Both of the drone's radars need a weatherproof cover that radar waves pass through, so 40,000 a year.

The cover is bonded to a round base: a flat shoulder 104 mm across, with a lip 98.9 mm across standing 3 mm above it. Call the shoulder z 0. Inside, an antenna turns about the axis and sweeps a cylinder 81 mm across, up to z 128. Nothing may touch it, and no metal may lie in front of it.

One radar stands upright. The other lies on its side under a crossbar and is also held at its far end: a bracket rests flat against the cover there, and a 4.2 mm tapping screw enters 9.5 mm deep on the axis. That bracket slides along the bar, so the cover's length is yours. The radar's 0.42 kg sees up to 3 g. Sun, rain and spray must stay out.

Plain ASA suits this: it lets radar through, stands sunlight and bonds to the base. An even 2.5 mm wall all round keeps the waves' path the same at every scan angle.

The open end is 104 mm outside and 99 mm inside, so it slips over the lip and sits flush on the shoulder. Over its 148 mm length the wall leans in by 2.6 mm, about 1°, which lets the deep core pull out. Near the closed end the bore is still about 94 mm, more than 6 mm clear of the antenna's sweep.

A boss about 8 mm thick hangs inside the closed end, with a 3.4 mm hole, 10 mm deep, for the tapping screw. The hole is blind, so the upright radar can use the same cover with the hole empty and still stay dry. The boss ends at z 136, 8 mm above the antenna.

The model, in OpenSCAD:

```openscad
// Radome.

$fn = 180;

WALL = 2.5;  // mouldings
RADAR_D = 104;
RADOME_H = 148;

r = RADAR_D / 2;
top = RADAR_D / 2 - 2.6;

function xy(p) = [p[0], p[1]];
function unit(v) = v / norm(v);

// Points of an arc of radius r that rounds corner p between its neighbours a and b.
function fillet(a, p, b, r, steps = 16) =
    let (
        u = unit(a - p),
        v = unit(b - p),
        half = acos(u * v) / 2,
        centre = p + unit(u + v) * r / sin(half),
        from = p + u * r / tan(half) - centre,
        to = p + v * r / tan(half) - centre,
        sweep = 180 - 2 * half
    )
    [for (i = [0 : steps])
        centre + (from * sin(sweep * (1 - i / steps)) + to * sin(sweep * i / steps)) / sin(sweep)];

// A polygon; a corner's third number is its own radius.
module outline(points) {
    n = len(points);
    polygon([
        for (i = [0 : n - 1])
            let (p = points[i])
            each len(p) > 2
                ? fillet(xy(points[(i + n - 1) % n]), xy(p), xy(points[(i + 1) % n]), p[2])
                : [p]
    ]);
}

// Radius and height, revolved about z.
module turned(profile) {
    rotate_extrude() outline(profile);
}

module dome() {
    turned([
        [r, 0],
        [top, RADOME_H, 5],
        [1.7, RADOME_H],
        [1.7, RADOME_H - 10],
        [0, RADOME_H - 10],
        [0, RADOME_H - 12],
        [3.8, RADOME_H - 12],
        [4, RADOME_H - WALL],
        [top - WALL, RADOME_H - WALL, 2.5],
        [r - WALL, 0]
    ]);
}

dome();
```
